Of everything on a toy dog, children grab the ears first, so the right one must hold a 90 N pull near its tip, 68 mm from the head's centre. The ear's axis runs out from that centre, 41 degrees off upright. The head is two shells that meet in a plane through the centre, and a 2.3 mm screw crosses that plane from behind, 39.3 mm along the axis and 3 mm outward of it; just in front of the plane the front shell can take a root 14.5 mm wide and 9 mm deep, gripped from 42.5 mm outward. A separate inner panel, 1.2 mm thick, closes the ear's front. The tip may lie up to 62 mm from the toy's mid-plane. Yearly need: 100,000.

A backward pull bends the ear where it leaves the head: 90 N × 25.5 mm = 2.3 N m. A flat tongue would be weak in just that direction, so the root is a channel, with a 2.3 mm web and two flanges 2.2 mm thick and 9 mm deep. That gives about 30 MPa, below the 40 MPa or so at which ABS yields. Flanges and web run on as ribs inside the ear, so the load spreads into its wall.

The head's screw passes through a 2.5 mm hole in the web. For a pull along the ear, some 2.5 mm of web remains beyond the hole.

The ear is a hollow ABS moulding with a wall of about 1.6 mm; a solid one up to 20 mm thick would sink and cool slowly. The hollow opens to the front behind a rolled edge, with a flat land for the panel. The foot follows the head's curve at a gap of 0.2 mm.

The model, in build123d:

```python
"""Right ear."""

import functools
import math
from bisect import bisect
from itertools import accumulate
from build123d import *

WALL = 1.5
DRAFT = 0.6
SEAM_DRAFT = 1.5
CLEAR = 2.5
TORSO_X, TORSO_LONG, TORSO_HALF, TORSO_FULL = -5.5, 50, 23, 2.9
BACK_HIGH, BACK_FULL, CHEST_HIGH, CHEST_FULL, CHEST_FROM, CHEST_TO = 27.5, 2.3, 33, 4, -3, 24  # the back rises into the chest between the last two
SADDLE_X, SADDLE_LONG, SADDLE_DEEP = -1, 14, 2
BELLY_DEEP, BELLY_FULL = 19.5, 3.1
HEAD_HALF, HEAD_TOP, HEAD_BOTTOM, HEAD_WIDEST = 46.3, 47, -45, -4
HEAD_FULL = (2.1, 2.3)  # above and below the widest line
FACE_DEPTH, FACE_FULL = 42, 2.35
SKULL_DEPTH, SKULL_FULL = 41, 2.1
SWELLINGS = {"muzzle": (0, -21, 21, 15, 11, 1.5), "chin": (0, -42, 13, 10, 11, 1), "cheek": (33, -20, 10, 12, 3, 1), "jowl": (20, -42, 7, 6, -5, 1), "brow": (27, 27, 13, 6, 3.2, 1)}
EYE_X, EYE_Y, EYE_Z, EYE_WIDE, EYE_HIGH, EYE_SPLAY, EYE_LEAN = 34, 26.3, 5.5, 11.5, 15.5, 31, 4
SOCKET_FLAT, SOCKET_BLEND = 1.6, 9
NOSE_Z = -14
EAR_SLANT, EAR_X, EAR_FULL = 41, 10, 2.5
EAR = [(28, -14.5, 29.5, 10.2), (38, -12.5, 28.7, 9.8), (48, -9.5, 26, 9), (58, -6.2, 20.5, 7.6), (66, -3.5, 14.2, 6), (72.5, -1.5, 9.5, 4.8)]
EAR_WINDOW = [(2.8, 26), (3.8, 42), (4.6, 52), (5.6, 59.5), (7.2, 61.3), (9.5, 60), (13, 55), (17, 47), (18.8, 40), (20.5, 26)]  # across, along
TANG_FROM, TANG_TO, TANG_X, TANG_THICK, TANG_DEEP, TANG_END, TANG_HOLE = -2.5, 12, 2, 2.4, 9, 35.5, (3, 39.3)  # an ear's tang is a channel
TANG_FLANGES = [(TANG_FROM, TANG_FROM + 2.2), (TANG_TO - 2.2, TANG_TO)]
PANEL_X, PANEL_Z, PANEL_LEAN, EAR_ROLL, EAR_GAP = 15.6, 43, 6, 3.2, 0.2
X, Y, Z = Vector(1, 0, 0), Vector(0, 1, 0), Vector(0, 0, 1)


def sin(degrees):
    return math.sin(math.radians(degrees))


def cos(degrees):
    return math.cos(math.radians(degrees))


def tan(degrees):
    return math.tan(math.radians(degrees))


def ease(t):
    t = min(max(t, 0), 1)
    return t * t * (3 - 2 * t)


def dome(share, full):
    """1 in the middle, 0 at the rim; full is 2 for an ellipse and more for a fuller curve."""
    return max(1 - abs(share) ** full, 0) ** (1 / full)


def spaced(fine, count, apart=math.dist):
    """That many rows of numbers, evenly spaced along a finely given run of them."""
    run = [0, *accumulate(apart(a, b) for a, b in zip(fine, fine[1:]))]
    spots = [(min(bisect(run, s := run[-1] * k / (count - 1)), len(fine) - 1), s) for k in range(count)]
    return [tuple(a + (b - a) * (s - run[i - 1]) / (run[i] - run[i - 1]) for a, b in zip(fine[i - 1], fine[i])) for i, s in spots]


def faired(rows, steps=40):
    """A fine run of rows on a smooth curve through the given ones."""
    curves = [Edge.make_spline([(r[0], r[i]) for r in rows], parameters=[abs(r[0] - rows[0][0]) for r in rows]) for i in range(1, len(rows[0]))]
    shares = [(1 - cos(180 * k / (steps * len(rows)))) / 2 for k in range(steps * len(rows) + 1)]
    return [(rows[0][0] + (rows[-1][0] - rows[0][0]) * t, *(c.geom_adaptor().Value(t * abs(rows[-1][0] - rows[0][0])).Y() for c in curves)) for t in shares]


def lofted(rings, wall=0.0, past=False):
    """A solid through closed rings of points, each anticlockwise about the way to the next. With wall: that far inside. past: it then runs out through its first ring."""
    rings, count, last = [[Vector(p) for p in ring] for ring in rings], len(rings[0]), len(rings) - 1
    outward = lambda j, k: (rings[j][(k + 1) % count] - rings[j][k - 1]).cross(rings[min(j + 1, last)][k] - rings[max(j - 1, 0)][k]).normalized()
    lines = [[rings[j][k] - outward(j, k) * wall for k in range(count)] for j in range(last + 1)]
    for j in (0, last):
        axis = (rings[j][count // 4] - rings[j][-count // 4]).cross(rings[j][count // 2] - rings[j][0]).normalized()
        level = rings[0][0].dot(axis) - abs(wall) if past and not j else sum(p.dot(axis) for p in lines[j]) / count
        lines[j] = [p + axis * (level - p.dot(axis)) for p in lines[j]]
    return Solid.make_loft([Wire([Edge.make_spline(line, periodic=True, parameters=list(range(count + 1)))]) for line in lines])


def pillow(height, share, pole, spokes, rings, tip):
    """Rings over the plane z = 0, from the seam, where share(x, y) is 1, up to a small flat over the pole; height(x, y) gives the surface, which leans in by the draft."""
    seam = []
    for k in range(721):
        near, far = 0, 100
        for _ in range(40):
            r = (near + far) / 2
            near, far = (r, far) if share(pole[0] + r * sin(k / 2), pole[1] - r * cos(k / 2)) < 1 else (near, r)
        seam.append((near, k / 2))
    ribs = []
    for reach, angle in spaced(seam, spokes + 1, lambda a, b: math.hypot(a[0] - b[0], a[0] * math.radians(a[1] - b[1])))[:-1]:
        fine = []
        for i in range(161):
            r = reach * (1 - (1 - tip) * (i / 160) ** 3)
            z = height(pole[0] + r * sin(angle), pole[1] - r * cos(angle)) if i else 0
            r -= z * tan(SEAM_DRAFT) * math.exp(-z / 12) * r / reach
            fine.append((pole[0] + r * sin(angle), pole[1] - r * cos(angle), z))
        ribs.append(spaced(fine, rings))
    top = sum(rib[-1][2] for rib in ribs) / spokes
    return [*list(zip(*ribs))[:-1], [(*rib[-1][:2], top) for rib in ribs]]


def oval(x0, x1, below, above, full, count=32):
    """Points round a section from x0 to x1 that is widest at y = 0, anticlockwise from its lowest point."""
    power = lambda v: math.copysign(abs(v) ** (2 / full), v)
    half = lambda y: spaced([((x0 + x1) / 2 + (x1 - x0) / 2 * power(cos(a)) * math.copysign(1, y), y * power(sin(a))) for a in range(181)], count // 2 + 1)[:-1]
    points = half(above) + half(-below)
    return points[-count // 4:] + points[:-count // 4]


def limb(rows, ends, full, rings):
    """Rings along z through rows (z, x0, x1, below, above). ends: (depth, fullness) of the rounding at the first and the last row, or None for a square end."""
    fine = []
    for z, x0, x1, below, above in faired(rows):
        size = math.prod(dome(max(1 - abs(z - row[0]) / end[0], 0), end[1]) for row, end in zip((rows[0], rows[-1]), ends) if end)
        middle, half = (x0 + x1) / 2, (x1 - x0) / 2 * size
        if size > 0.14:
            fine.append((z, middle - half, middle + half, below * size, above * size))
    apart = lambda a, b: math.hypot(a[0] - b[0], sum(abs(u - v) for u, v in zip(a[1:], b[1:])) / 4)
    return [[(x, y, z) for x, y in oval(*sizes, full)] for z, *sizes in sorted(spaced(fine, rings, apart))]


def pin(at, way, d, length, draft=0.0):
    """A round pin or hole from at, which narrows along the way by its draft."""
    plane = Plane(Location(Plane(Vector(at), z_dir=Vector(way))) * Rot(0, 0, 130))
    return Solid.make_cone(d / 2, d / 2 - length * tan(draft), length, plane) if draft else Solid.make_cylinder(d / 2, length, plane)


def box(xs, ys, zs):
    return Solid.make_box(*(abs(b - a) for a, b in (xs, ys, zs)), Plane((min(xs), min(ys), min(zs))))


def rib(xs, ys, zs, axis, draft=DRAFT):
    """A block that has these sizes at the first of its two values on that axis (0, 1, 2), and widens by the draft toward the second."""
    spans = [xs, ys, zs]
    grow = abs(spans[axis][1] - spans[axis][0]) * tan(draft)
    (u0, u1), (v0, v1) = sorted(spans[(axis + 1) % 3]), sorted(spans[(axis + 2) % 3])
    place = lambda w, u, v: ((w, u, v), (v, w, u), (u, v, w))[axis]
    ends = [[place(w, u, v) for u, v in ((u0 - g, v0 - g), (u1 + g, v0 - g), (u1 + g, v1 + g), (u0 - g, v1 + g))] for w, g in zip(spans[axis], (0, grow))]
    sides = [[ends[0][k - 1], ends[0][k], ends[1][k], ends[1][k - 1]] for k in range(4)]
    return Solid(Shell([Face(Wire.make_polygon(corners)) for corners in (*ends, *sides)])).fix()


def torso_share(x, y):
    return abs((x - TORSO_X) / TORSO_LONG) ** TORSO_FULL + abs(y / TORSO_HALF) ** TORSO_FULL


def torso_height(x, y, high, full):
    size = dome((x - TORSO_X) / TORSO_LONG, TORSO_FULL)
    return high * size * dome(y / TORSO_HALF / size, full) if size else 0


def back_height(x, y):
    chest, saddle = ease((x - CHEST_FROM) / (CHEST_TO - CHEST_FROM)), SADDLE_DEEP * math.exp(-((x - SADDLE_X) / SADDLE_LONG) ** 2)
    return torso_height(x, y, BACK_HIGH - saddle + (CHEST_HIGH - BACK_HIGH) * chest, BACK_FULL + (CHEST_FULL - BACK_FULL) * chest)


def head_share(y, z):
    """How far (y, z) lies from the middle of the head toward its seam: 0 to 1."""
    high, n = (HEAD_TOP - HEAD_WIDEST, HEAD_FULL[0]) if z > HEAD_WIDEST else (HEAD_WIDEST - HEAD_BOTTOM, HEAD_FULL[1])
    return (abs(y / HEAD_HALF) ** n + abs((z - HEAD_WIDEST) / high) ** n) ** (1 / n)


def face_x(y, z):
    """How far the face stands ahead of the head's seam: a dome with its swellings, and a flat socket for each eye."""
    base = dome(head_share(y, z), FACE_FULL)
    swell = sum(rise * math.exp(-(((y - side * at_y) / wide) ** 2 + ((z - at_z) / high) ** 2) ** full) for at_y, at_z, wide, high, rise, full in SWELLINGS.values() for side in ((1, -1) if at_y else (1,)))
    x = FACE_DEPTH * base + swell * math.tanh(base * 2.5)
    dy, dz = abs(y) - EYE_Y, z - EYE_Z
    across, along = dy * cos(EYE_LEAN) + dz * sin(EYE_LEAN), dz * cos(EYE_LEAN) - dy * sin(EYE_LEAN)
    outside = (math.hypot(across / EYE_WIDE, along / EYE_HIGH) - 1) * (EYE_WIDE + EYE_HIGH) / 2
    socket = (1 - ease((outside - SOCKET_FLAT) / SOCKET_BLEND)) * ease(base / 0.5)
    return x + socket * (EYE_X - across * tan(EYE_SPLAY) - x)


@functools.cache
def rings_of(name):
    if name == "back":
        return pillow(back_height, torso_share, (TORSO_X, 0), 56, 16, 0.05)
    if name == "belly":
        return [[(x, -y, -z) for x, y, z in ring] for ring in pillow(lambda x, y: torso_height(x, y, BELLY_DEEP, BELLY_FULL), torso_share, (TORSO_X, 0), 56, 16, 0.05)]
    if name == "face":
        return [[(x, y, z) for y, z, x in ring] for ring in pillow(face_x, head_share, (0, NOSE_Z), 80, 30, 0.07)]
    return [[(-x, -y, z) for y, z, x in ring] for ring in pillow(lambda y, z: SKULL_DEPTH * dome(head_share(y, z), SKULL_FULL), head_share, (0, HEAD_WIDEST), 48, 14, 0.04)]


@functools.cache
def skin(name, wall=0.0):
    """The back, belly, face or skull as a solid; with wall, the room inside it."""
    return lofted(rings_of(name), wall, True)


EAR_AT = Location(Plane((0, 0, 0), x_dir=(0, cos(EAR_SLANT), -sin(EAR_SLANT)), z_dir=(0, sin(EAR_SLANT), cos(EAR_SLANT))))  # the left ear in the head: z to its tip, x outward, y backward


@functools.cache
def ear(wall=0.0):
    rows = [(z - wall * (z in (EAR[0][0], EAR[-1][0])), inner + 1.05 * wall, outer - 1.2 * wall, half - wall, half - wall) for z, inner, outer, half in EAR]
    return lofted(limb(rows, (None, (7 - wall, 2)), EAR_FULL, 20)).translate((0, -EAR_X, 0))


PANEL = Location(Plane((0, -PANEL_X, PANEL_Z), x_dir=X, z_dir=(0, -cos(PANEL_LEAN), sin(PANEL_LEAN))))  # in the ear: the face that its panel lies on


def ear_window(depth, grow):
    """The outline of the ear's hollow, that far in front of its panel; it leans half as much, so that the core can draw it."""
    line = Edge.make_spline([(x, z - PANEL_Z, depth) for x, z in EAR_WINDOW])
    points = [line @ (k / 40) + (line % (k / 40)).cross(-Z) * grow for k in range(41)]
    return PANEL * Rot(PANEL_LEAN / 2, 0, 0) * Wire([Edge.make_spline(points, parameters=list(range(41))), Edge.make_line(points[-1], points[0])])


def under_ear(gap):
    return EAR_AT.inverse() * skin("face", -gap)


def ear_tang():
    """A web and two flanges, which run on as ribs inside the ear."""
    web = rib((TANG_FROM + 0.5, TANG_TO - 0.5), (0.05 - TANG_X - TANG_THICK, -TANG_X - 0.05), (TANG_END, 72), 2)
    return web + [rib(xs, (-TANG_X - TANG_DEEP, -TANG_X - 0.05), (TANG_END, 72), 2) for xs in TANG_FLANGES]


@functools.cache
def make_left_ear():
    with BuildPart() as piece:
        add(ear())
        with BuildPart(mode=Mode.SUBTRACT):
            add(ear(WALL + 0.1))
            add([PANEL * box((-30, 40), (-30, 40), (0, 9)), ear_tang()], mode=Mode.SUBTRACT)
        add(Solid.make_loft([ear_window(depth, EAR_ROLL * share) for depth, share in ((-1.6, 0), (0.4, 0.05), (1.8, 0.3), (3.2, 0.75), (4.7, 1.32))]), mode=Mode.SUBTRACT)
        add(under_ear(EAR_GAP), mode=Mode.SUBTRACT)
        add(ear_tang() & box((-30, 30), (-30, 30), (0, 47)))
        add(pin((TANG_HOLE[0], 0, TANG_HOLE[1]), -Y, CLEAR, TANG_X + TANG_THICK + 1), mode=Mode.SUBTRACT)
    return piece.part


piece = make_left_ear()
about = Plane.YZ

with BuildPart() as other:
    add(piece)
    mirror(about=about, mode=Mode.REPLACE)

result = other.part
```
